A motor leaves the works with its output shaft bare and the key already fitted. Something has to protect both until the fitter mounts a coupling.

Dimensions are from the shaft's shoulder, plus toward the motor:
1. The shaft end is 28 mm in diameter and 60 mm long. Behind the shoulder the shaft is 30 mm.
2. The key is 8 mm wide, runs from -55 to -5 mm, and its top is 17 mm from the axis.
3. The motor's hub has its face at +6 mm, with a 40 mm opening round the shaft. Dust and paint should be kept out of it.
4. It goes on and comes off by hand, without tools, and must not fall off in transport.
5. The ground surface must not be scratched.
6. It is thrown away after use, so it should cost next to nothing. 20,000 a year.

Soft LDPE can't scratch ground steel, gives enough to grip, and is cheap to mould. The cap is a closed sleeve with a 1.1 mm wall.

The sleeve has 0.2 mm of play round the shaft at its closed end and widens toward the mouth, so it slides on easily and draws off the mould core. A hood along one side covers the key and widens likewise, with 0.25 mm over the key's top at its outer end and 0.7 mm at its inner end.

Grip comes from three ribs, 20 mm long, at the closed end. They are 0.25 mm tight at the shaft's tip and taper until they clear the shaft, so the cap tightens only over the last part of the push. They stand clear of the key, 120° apart.

At the mouth the wall flares into a flange of 53 mm. It covers the 40 mm opening in the hub and ends 1 mm short of the hub's face. Its edge also gives the fingers a hold for pulling the cap off.

The part in build123d (millimetres):

```python
"""Shaft cap."""

from build123d import *

END_D = 28
END_L = 60
KEY_W = 8
KEY_H = 7
KEY_DEPTH = 4
CAP_WALL, CAP_PLAY, CAP_FLANGE_D, CAP_FLANGE_H, CAP_RIB_L = 1.1, 0.2, 53, 5, 20
UP = (Align.CENTER, Align.CENTER, Align.MIN)


def outline(*points):
    """A polygon; a third number rounds that corner."""
    with BuildSketch() as sketch:
        with BuildLine():
            Polyline(*[p[:2] for p in points], close=True)
        make_face()
        for u, v, radius in (p for p in points if len(p) == 3):
            fillet(sketch.vertices().sort_by_distance((u, v, 0))[0], radius)
    return sketch.sketch


def turned(*points):
    """A body of revolution about z, from (radius, z) corners."""
    with BuildPart() as body:
        with BuildSketch(Plane.XZ):
            add(outline(*points))
        revolve(axis=Axis.Z)
    return body.part


def cap_form(wall=0):
    """The room in the shaft cap, or with a wall its outside."""
    tip, rim = END_D / 2 + CAP_PLAY + wall, CAP_FLANGE_D / 2
    mouth, crown = tip + 0.6, tip + KEY_H - KEY_DEPTH
    with BuildPart() as form:
        add(turned((0, -END_L - wall), (tip, -END_L - wall, 0.5 + wall), (mouth, -0.3 - wall), (rim, CAP_FLANGE_H - wall), *[(rim, CAP_FLANGE_H)] * bool(wall), (0, CAP_FLANGE_H)))
        with BuildSketch(Plane.XY.offset(-END_L - wall)):  # hood over the key
            RectangleRounded(KEY_W + 2 * (CAP_PLAY + wall), crown, 0.3 + wall, align=(Align.CENTER, Align.MIN))
        extrude(amount=END_L + wall + CAP_FLANGE_H - 1, taper=-0.55)
        if not wall:
            with Locations((0, 0, -END_L)), PolarLocations(END_D / 2 + 1, 3, 30):  # ribs that grip the shaft
                Cone(1.25, 0.85, CAP_RIB_L, align=UP, mode=Mode.SUBTRACT)
    return form.part


with BuildPart() as cap:
    add(cap_form(CAP_WALL))
    add(cap_form(), mode=Mode.SUBTRACT)

result = cap.part
```
